Eight lines rise through the hollow base of a robot and are twisted above it as the column turns. They must be gripped at the bottom, so that the twist stays above and no pull reaches the plugs.

- Seat: a round recess 60 across and 8.5 deep. Its floor has a 52 mm hole, and a flat steel ring with a 52 mm hole is screwed over its mouth.
- Two identical pieces, stacked, fill the recess.
- Lines, as diameter at (x, y) from the recess's centre: 10 at (16.1, 1.5); 7 at (11.9, 14.4); 12 at (-0.2, -17.2); 7 at (13.4, -13.8); 16 at (-14.4, -0.3); 12 at (-4.5, 15.2); 6 at (2.2, 0.3), a gas hose; 4.5 at (-14.1, -14.7).
- Gearbox grease may drip on it.
- 600 pieces a year.

Rubber can hold eight lines of six different diameters at once if its rim is squeezed endways and can only give way inward. Each piece is a 5 mm disc, so two make 10 mm in a recess of 8.5. The ring presses their rims by 1.5 mm, or 15 %, and the rubber closes on the lines.

The disc is 61 across for the 60 mm seat, so it already fits tightly before the ring goes on. Every hole is 0.4 mm smaller than its line, which gives some grip from the start. At least 4 mm of rubber stays between neighbouring holes.

NBR stands the grease. The part is flat, so it is laser-cut from sheet and needs no mould at this volume. A knife cut from each hole to the rim lets its line be laid in. The program leaves these cuts off: they are made by knife after the laser.

CAD program (build123d, mm):

```python
"""Harness clamp."""

import math
from build123d import *

BASE_TURN = -35
UP = Rot(0, 0, 0)


def polar(radius, angle):
    return radius * math.cos(math.radians(angle)), radius * math.sin(math.radians(angle))


def turned_by(angle, x, y):
    cos, sin = polar(1, angle)
    return x * cos - y * sin, x * sin + y * cos


def level(frame, z):
    return frame * Pos(0, 0, z)


HARNESS_CLAMP_D = 60
HARNESS_CLAMP_T = 5
HARNESS = {"J1 power": (10, 14, -8), "J1 encoder": (7, 18, 5), "J2 power": (12, -10, -14), "J2 encoder": (7, 3, -19), "arm power": (16, -12, 8), "arm signals": (12, 5, 15), "gas": (6, 2, -1), "earth": (4.5, -20, -4)}  # diameter, and place before the turn by -BASE_TURN, 35 degrees, that gives the brief's x and y
GRIP_ON_CABLE = 0.4
GRIP_TURNED = 1


def rod(d, start, end, frame=UP, mode=Mode.ADD):
    with Locations(level(frame, (start + end) / 2)):
        Cylinder(d / 2, abs(end - start), mode=mode)


def bores(points, d, start, end, frame=UP, mode=Mode.SUBTRACT):
    with Locations(*[frame * Pos(x, y, (start + end) / 2) for x, y in points]):
        Cylinder(d / 2, abs(end - start), mode=mode)


def disc(d, thickness, holes):
    with BuildPart() as sheet:
        rod(d, 0, thickness)
        for places, size in holes:
            bores(places, size, 0, thickness)
    return sheet.part


d = HARNESS_CLAMP_D + GRIP_TURNED
cables = [(d, *turned_by(-BASE_TURN, x, y)) for d, x, y in HARNESS.values()]
thickness = HARNESS_CLAMP_T

result = disc(d, thickness, [([(x, y)], size - GRIP_ON_CABLE) for size, x, y in cables])
```
